A floor toy's battery door also carries its rear caster. Measure x forwards from the wheel axis, y from the middle and z from the floor, in mm.

- Pocket: x -104.3 to -42.3 and y ±33.5 at a ledge at z 16.6, with a tongue 9 wide back to x -113. It widens downwards; its rear walls lean by 7.6°, so that a door hooked in at the front can swing up into it. The belly round it is at z 4.5 in the middle and curves up towards the flanks.
- The front wall has two windows 7.6 wide at y ±9, with sills at z 14.95.
- An M2.5 thread starts at z 16.6, x -108.5, y 0. Its screw is 10 long, with thread on the last 3.6 and a 1.8 waist. It must stay with the open door.
- Caster: swivels about x -84 on a 2.5 mm stem, sweeps a radius of 14 below z 14.6, and pushes up with 65 N, 8 off its axis. The stem's head sits at z 24.4.
- Four cells, up to 14.5 in diameter, lie along x at z 30, y ±7.85 and ±23.55, and need support.
- 50,000 a year.

The caster's push decides the layout: it presses the door up against the ledge, so the fastening only has to hold the door in. Two front tabs, 7 mm wide and 1.6 mm thick, hook over the window sills, and one screw holds the tongue.

It is moulded in ABS, with a 2 mm belly skin and 0.2 mm of gap at the ledge. A 30 mm well leaves 1 mm round the caster's sweep. Above it a boss gives the stem a 2.6 mm bore about 9.6 mm long. The offset load then puts up to 65 x 8 / 9.6 = 54 N on the ends of the bore, and a rib braces the boss.

Two 1 mm cross ribs with tops at 22.7 mm carry the cells. The screw passes a 1.4 mm keeper, drilled and tapped M2.5 after moulding. Once through, its thread hangs free in a 4 mm space and cannot drop out.

CAD program (CadQuery, mm):

```python
"""Battery door."""

import math
import cadquery as cq

DRAFT, LEAD_IN = 0.6, 0.3
SKIN_FILLET = 1
WALL_FILLET = 0.8
RIB_FILLET = 0.5
SEAM = 26
BELLY = 4.5
WALL, FLOOR_BLEND = 2, 15
RIM_DRAFT = 2
ABDOMEN_X, ABDOMEN_LENGTH, ABDOMEN_WIDTH = -66, 53.5, 48  # half sizes at the seam
ABDOMEN_PLAN, ABDOMEN_KEEL, ABDOMEN_EGG = 2, 2.8, 0.21  # plan and keel: 2 is an ellipse, more is fuller
JOURNAL_BORE = 2.6
CELL_D, CELL_LENGTH, CELL_PITCH, CELL_Z = 14.3, 50.3, 15.7, 30
CELL_Y = [(k - 1.5) * CELL_PITCH for k in range(4)]
PLATE_T = 0.4
DIMPLE_H = 1.1
SPRING_FITTED = 4.6
BAY_FRONT = -45.5
BAY_HALF = 31.5
BAY_WALL = 1.6
BAY_REAR = BAY_FRONT - CELL_LENGTH - SPRING_FITTED - 2 * PLATE_T - DIMPLE_H
RIB_T = 1
LEDGE_Z, DOOR_X, DOOR_HALF, DOOR_GAP, DOOR_SCREW_X, TONGUE_HALF = 16.6, (BAY_REAR - 2, BAY_FRONT + 3.2), BAY_HALF + 2, 0.2, -108.5, 4.5
DOOR_TAB_Y = 9
DOOR_TAB_W = 7
DOOR_TAB_LENGTH = 2.2
DOOR_TAB_T = 1.6
KEEPER_T, PARKING_LENGTH = 1.4, 4  # out of the insert, the door screw's thread lies free behind the door's keeper
DOOR_SCREW_Z = LEDGE_Z - PARKING_LENGTH - KEEPER_T
CASTER_X = -84
CROWN_TOP = 14.6
WELL_D = 30
STEM_BOSS_H = 9.6
SWIVEL_D = 5
WELL_ROOF = 2.4
SCREW_D = 2.5
CLEARANCE = 2.8
TOWER_BORE = 5.6


def lean(height, draft=DRAFT):
    return abs(height) * math.tan(math.radians(draft))


def rod(x, y, z0, z1, d):
    return cq.Workplane(origin=(x, y, z0)).circle(d / 2).extrude(z1 - z0)


def post(x, y, z0, z1, d, draft=DRAFT):
    """A drafted round that is d across at z1 and wider toward z0."""
    cone = cq.Solid.makeCone(d / 2 + lean(z1 - z0, draft), d / 2, abs(z1 - z0), cq.Vector(x, y, z0), cq.Vector(0, 0, z1 - z0))
    return cq.Workplane(obj=cone)


def countersink(x, y, mouth, way, d):
    """The lead-in of a bore that runs from its mouth along z by way."""
    cone = cq.Solid.makeCone(d / 2 + LEAD_IN, d / 2 - 0.1, LEAD_IN + 0.1, cq.Vector(x, y, mouth), cq.Vector(0, 0, way))
    return cq.Workplane(obj=cone)


def slab(x0, x1, y0, y1, z0, z1, draft=DRAFT):
    """A block that has these sides at z1 and is wider toward z0."""
    length, width, wider = x1 - x0, y1 - y0, 2 * lean(z1 - z0, draft)
    return (
        cq.Workplane(origin=((x0 + x1) / 2, (y0 + y1) / 2, z0))
        .rect(length + wider, width + wider)
        .workplane(offset=z1 - z0)
        .rect(length, width)
        .loft(ruled=True)
    )


def corners_of(body, hand):
    """The sharp edges of a solid: its inside corners (hand -1) or its outside corners (hand 1)."""
    solid, corners = body.solids().val(), []
    for edge in solid.Edges():
        middle = edge.positionAt(0.5)
        normals = [face.normalAt(middle).normalized() for face in edge.ancestors(solid, "Face").Faces()]
        if len(normals) != 2:
            continue
        a, b = normals
        if math.degrees(a.getAngle(b)) > 20:
            # a step sideways off the edge stays in the material only at an inside corner
            buried = solid.isInside(middle + (a - b).normalized() * 0.01)
            if buried == (hand < 0):
                corners.append(edge)
    return corners


def upright(edge):
    return abs(edge.tangentAt(0.5).z) > 0.95


def below(edges, z):
    return [edge for edge in edges if edge.positionAt(0.5).z < z]


def softened(body, radius):
    """With its upright edges rounded."""
    return body.edges().filter(upright).fillet(radius)


def rib(x0, x1, y0, y1, z0, z1):
    return softened(slab(x0, x1, y0, y1, z0, z1), 0.4 * RIB_T)


def abdomen_outline(inset, z, size=1.0):
    points, steps = [], 24
    for k in range(steps):
        turn = 2 * math.pi * k / steps
        c, s = math.cos(turn), math.sin(turn)
        full = size * (abs(c) ** ABDOMEN_PLAN + abs(s) ** ABDOMEN_PLAN) ** (-1 / ABDOMEN_PLAN)
        x = ABDOMEN_X + (ABDOMEN_LENGTH - inset) * full * c
        y = (ABDOMEN_WIDTH * (1 - ABDOMEN_EGG * c) - inset) * full * s
        points.append(cq.Vector(x, y, z))
    return cq.Wire.assembleEdges([cq.Edge.makeSpline(points, periodic=True, parameters=list(range(steps + 1)))])


def skin(inset):
    """The body below the seam, smaller all round by inset: a dish lofted through level outlines from the seam to its flat belly."""
    height, power, last = SEAM - BELLY - inset, ABDOMEN_KEEL, 0.5
    fine = []
    for k in range(601):
        size = 1 - (1 - last) * (k / 600) ** 3
        fine.append((size, height * ((1 - size**power) / (1 - last**power)) ** (1 / power)))
    run, rows = [0.0], 12
    for (s0, h0), (s1, h1) in zip(fine, fine[1:]):
        run.append(run[-1] + math.hypot((s1 - s0) * ABDOMEN_WIDTH, h1 - h0))
    picks = [fine[min(range(len(run)), key=lambda i: abs(run[i] - run[-1] * k / rows))] for k in range(rows + 1)]
    outlines = [abdomen_outline(inset, SEAM - h, size * (1 - lean(h, RIM_DRAFT) / ABDOMEN_WIDTH)) for size, h in picks]
    half = cq.Workplane(obj=cq.Solid.makeLoft(outlines))
    return half.faces("<Z").edges().fillet(FLOOR_BLEND) if inset == WALL else half


def door_plan(grow):
    """The door's outline at the ledge: a plate with a tongue for its screw."""
    rear, front, tip = DOOR_X[0] - grow, DOOR_X[1] + grow, DOOR_SCREW_X - TONGUE_HALF - grow
    half = [(front, DOOR_HALF + grow), (rear, DOOR_HALF + grow), (rear, TONGUE_HALF + grow), (tip, TONGUE_HALF + grow)]
    return half + [(x, -y) for x, y in reversed(half)]


def caster_well():
    roof = CROWN_TOP + 0.05
    return post(CASTER_X, 0, 0, roof, WELL_D, 1).faces(">Z").edges().fillet(WALL_FILLET)


def make_battery_door():
    saddle, roof = CELL_Z - CELL_D / 2 - 0.15, CROWN_TOP + WELL_ROOF
    saddles = [rib(x - RIB_T / 2, x + RIB_T / 2, CELL_Y[0] - 3, CELL_Y[-1] + 3, 0, saddle) for x in (BAY_FRONT - 11, CASTER_X)]  # the cells lie on two ribs
    core = skin(WALL / 2)

    hollow = softened(slab(DOOR_X[0] + 2, DOOR_X[1] - 2, -DOOR_HALF + 2, DOOR_HALF - 2, LEDGE_Z + 1, 0), SKIN_FILLET)
    hollow = hollow.intersect(skin(WALL))
    hollow = hollow.newObject(below(corners_of(hollow, 1), LEDGE_Z)).fillet(WALL_FILLET)

    inside = post(CASTER_X, 0, CROWN_TOP, CROWN_TOP + STEM_BOSS_H, SWIVEL_D).union(saddles[1])
    inside = inside.union(rib(CASTER_X - WELL_D / 2 + 2, CASTER_X + WELL_D / 2 - 4, -RIB_T / 2, RIB_T / 2, CROWN_TOP + 1, saddle - 1))  # braces the swivel's bearing
    inside = inside.newObject([edge for edge in corners_of(inside, -1) if upright(edge)]).fillet(SKIN_FILLET)
    inside = inside.union(saddles[0]).intersect(core)

    door = (
        cq.Workplane(origin=(0, 0, LEDGE_Z))
        .polyline(door_plan(-DOOR_GAP))
        .close()
        .workplane(offset=-LEDGE_Z)
        .polyline(door_plan(-DOOR_GAP - lean(LEDGE_Z)))
        .close()
        .loft(ruled=True)
    )
    door = softened(door, SKIN_FILLET).faces(">Z").edges().fillet(WALL_FILLET)  # the rim clears the ledge's fillet
    door = door.intersect(skin(0)).cut(hollow)
    housing = post(CASTER_X, 0, 0, roof, WELL_D + 2 * BAY_WALL, 1).faces(">Z").edges().fillet(WALL_FILLET + BAY_WALL)
    door = door.union(housing.intersect(core))
    door = door.newObject(corners_of(door, -1)).fillet(WALL_FILLET)
    door = door.union(inside)
    door = door.newObject(below(corners_of(door, -1), roof + 1)).fillet(RIB_FILLET)

    tabs = (
        cq.Workplane(origin=(DOOR_X[1] - 1.5, 0, LEDGE_Z - DOOR_TAB_T))
        .pushPoints([(0, DOOR_TAB_Y), (0, -DOOR_TAB_Y)])
        .box(DOOR_TAB_LENGTH + 1.5, DOOR_TAB_W, DOOR_TAB_T, centered=(False, True, False))
    )
    return (
        door.union(tabs)
        .cut(caster_well())
        .cut(rod(CASTER_X, 0, 0, SEAM, JOURNAL_BORE))
        .cut(countersink(CASTER_X, 0, CROWN_TOP + STEM_BOSS_H, -1, JOURNAL_BORE))
        .cut(post(DOOR_SCREW_X, 0, 0, DOOR_SCREW_Z, TOWER_BORE))
        .cut(post(DOOR_SCREW_X, 0, LEDGE_Z + 1, DOOR_SCREW_Z + KEEPER_T, CLEARANCE))
        .cut(rod(DOOR_SCREW_X, 0, 0, LEDGE_Z, SCREW_D))  # the keeper, tapped M2.5
    )


result = make_battery_door()
```
